- Job: joins a sprung drive wheel to the chassis of a guided vehicle. It holds two upright guide rods and the top of the suspension spring.
- Datum: centre of the underside; x runs along the plate, y across, z up.
- Chassis: lies flat on the top face. Four M8 screws come from above at x ±82, y ±15 mm; two M8 bolts pass through at x ±33, y 0.
- Guide rods: 19.98 mm, at x ±70, y 0. Their end faces stand at z 16 mm, each pulled up by an M8 screw from above. The screw's head and washers, up to 15 mm across, stand 11.6 mm above the top face, so the chassis needs a 17 mm clearance hole over each rod.
- Spring: 32 mm outside, at the centre; its end stands at z 18 mm and pushes up with up to 1.3 kN.
- Each rod brings in up to 90 N m of bending.
- Length limit 220 mm. Low mass matters.
- Indoors, dusty, mopped damp.
- 400 a year.

The rods' bending decides this part. A 20 mm socket, 16 mm deep, bears on about 15 mm between its chamfers. If its wall took all the moment, the pressure would be 6 x 90,000/(20 x 15²) = 120 MPa. 6061-T6 yields at about 270 MPa, so aluminium will do and keeps the mass down.

The plate is milled from flat bar, 195 x 45 x 21 mm. The thickness follows from what is sunk into it: 5 mm remain over each rod for its screw to clamp on, and 3 mm over the 34 mm spring pocket, where the chassis backs the thin roof.

Both sockets and the pocket open downward, so one set-up cuts them and holds their spacing. The M8 chassis threads go right through and leave 3.5 mm to the long sides. The four upright corners are chamfered by 4.5 mm.

CAD program (build123d, mm):

```python
"""Top plate."""

from build123d import *

EDGE = 0.5
CLEAR = {3: 3.4, 4: 4.5, 5: 5.5, 6: 6.6, 8: 9.0}
PLATE_L, PLATE_W, PLATE_T, PLATE_CORNER = 195, 45, 21, 4.5
CHASSIS_THREADS = [(x, y) for x in (-82, 82) for y in (-15, 15)]  # M8
CHASSIS_HOLES = [(-33, 0), (33, 0)]  # clear for M8
ROD_D, ROD_SPACING = 20, 140
ROD_RECESS = 16  # the rod's clamped end face takes 60 N m, and this socket the rest of the 90 at peak torque
ROD_XS = (-ROD_SPACING / 2, ROD_SPACING / 2)
SPRING_POCKET_D = 34
PLATE_POCKET = 18
DOWN = (Align.CENTER, Align.CENTER, Align.MAX)


def bore(diameter, depth, lead_in=EDGE):
    """A flat-bottomed seat with a chamfered mouth, at the current locations."""
    Hole(diameter / 2, depth)
    Cone(diameter / 2, diameter / 2 + lead_in, lead_in, align=DOWN, mode=Mode.SUBTRACT)


def facing_down(z):
    return Plane((0, 0, z), x_dir=(1, 0, 0), z_dir=(0, 0, -1))


with BuildPart() as plate:
    with BuildSketch() as outline:
        Rectangle(PLATE_L, PLATE_W)
        chamfer(outline.vertices(), PLATE_CORNER)
    extrude(amount=PLATE_T)
    chamfer(plate.edges().filter_by(Plane.XY), EDGE)
    with Locations(facing_down(0)):
        bore(SPRING_POCKET_D, PLATE_POCKET)
        with Locations([(x, 0) for x in ROD_XS]):
            bore(ROD_D, ROD_RECESS)
            Hole(CLEAR[8] / 2)
        with Locations(CHASSIS_HOLES):
            Hole(CLEAR[8] / 2)
        with Locations(CHASSIS_THREADS):
            Hole(8 / 2)

result = plate.part
```
